A robot's hand swings at the wrist between an actuator on one side and a plain bearing on the other. The part wanted is the pivot on the bearing's side, fixed to the hand.

- Hand plate: 3 mm aluminium with an 8.1 mm centre hole and four 3.4 mm holes on an 18 mm circle. M3 × 10 screws come from outside.
- Bearing: a plastic bush, bore 10.03 mm, 7 mm long with its 1 mm flange. The flange's face is 10.5 mm from the hand plate's inner face.
- Swing: 45° each way, often and slowly, without lubrication.
- Load: hand and object, 16 N together, shared with the actuator.
- Quantity: two.

Running dry in plastic calls for a hard, smooth pin, so I use steel, turned from bar and blackened. The load is small: even all 16 N on the bush is under 0.3 N/mm².

The pin is 9.96 mm, which leaves 0.07 mm of play in the bush. It is 7.5 mm long and so reaches the bush's far end.

Between pin and hand plate sits a 26 mm flange, 10 mm thick. It bridges the gap and leaves 0.5 mm to the bush, so the hand isn't clamped sideways. Its four M3 threads run right through, and the screws use 7 mm of them.

On the other side a short 7.96 mm spigot finds the plate's centre hole and ends flush with its outer face. Pin, flange and spigot share one axis, which turning gives directly.

CAD program (build123d, mm):

```python
"""Wrist stub."""

import functools
import math
from build123d import *

LEAD = 0.5  # lead-in chamfer of bores and spigots
piece = functools.cache


def polar(r, angle):
    return r * math.cos(math.radians(angle)), r * math.sin(math.radians(angle))


def facing(point, way):
    """A place whose z axis points the given way: out of a hole, toward a screw's head."""
    return Plane(point, x_dir=(1, 0, 0) if way[2] else (0, 0, 1), z_dir=way).location


def circle_of(pcd, angles, z=0, way=1):
    """Places on a bolt circle; angles is a list, or a count of evenly spaced ones."""
    angles = [k * 360 / angles for k in range(angles)] if isinstance(angles, int) else angles
    return [facing((*polar(pcd / 2, a), z), (0, 0, way)) for a in angles]


def chamfered(points):
    """An outline whose corners (a, b, size) are chamfered."""
    out = []
    for before, here, after in zip([points[-1], *points], points, [*points[1:], points[0]]):
        corner = Vector(here[:2])
        out += [tuple(corner + (Vector(p[:2]) - corner).normalized() * here[2])[:2] for p in (before, after)] if len(here) > 2 else [here]
    return out


def outline(points, plane=Plane.XY):
    """A sketch whose corners (x, y, radius) are rounded."""
    with BuildSketch(plane) as sketch:
        area = sum(a[0] * b[1] - a[1] * b[0] for a, b in zip(points, [*points[1:], points[0]]))
        Polygon(*[p[:2] for p in (points if area > 0 else points[::-1])], align=None)
        for p in points:
            if len(p) > 2:
                fillet(sketch.vertices().sort_by_distance((*p[:2], 0))[0], p[2])
    return sketch.sketch


def turned(*points, mode=Mode.ADD):
    """Revolves an outline of (radius, z) or (radius, z, chamfer) about z."""
    revolve(outline(chamfered(points), Plane.XZ), Axis.Z, mode=mode)


def cut_with(places, *profile):
    """Sinks a round cutter, given as (radius, z) from its mouth to its tip, at each place."""
    cutter = Solid.revolve(Face(Wire.make_polygon([(r, 0, z) for r, z in [(0, profile[0][1]), *profile, (0, profile[-1][1])]])), 360, Axis.Z)
    with Locations(*places):
        add(cutter, mode=Mode.SUBTRACT)


def drill(places, d, depth, above=0):
    cut_with(places, (d / 2, above), (d / 2, -depth))


WRIST_L = 50
WRIST_OUT = 3.5
WRIST_PCD = 18
BRACKET_BACK = 17
BRACKET_T = 8
PALM_HALF = WRIST_L + WRIST_OUT - BRACKET_BACK
PALM_T = 3
STUB_T = PALM_HALF - BRACKET_BACK - BRACKET_T - 1.5


@piece
def make_wrist_stub():
    """Its flange bears on the palm plate at z = 0."""
    with BuildPart() as stub:
        turned((0, -PALM_T), (3.98, -PALM_T, LEAD), (3.98, 0), (13, 0), (13, STUB_T), (4.98, STUB_T), (4.98, STUB_T + 7.5, LEAD), (0, STUB_T + 7.5))
        drill(circle_of(WRIST_PCD, 4, STUB_T), 3, STUB_T)
    return stub.part


result = make_wrist_stub()
```
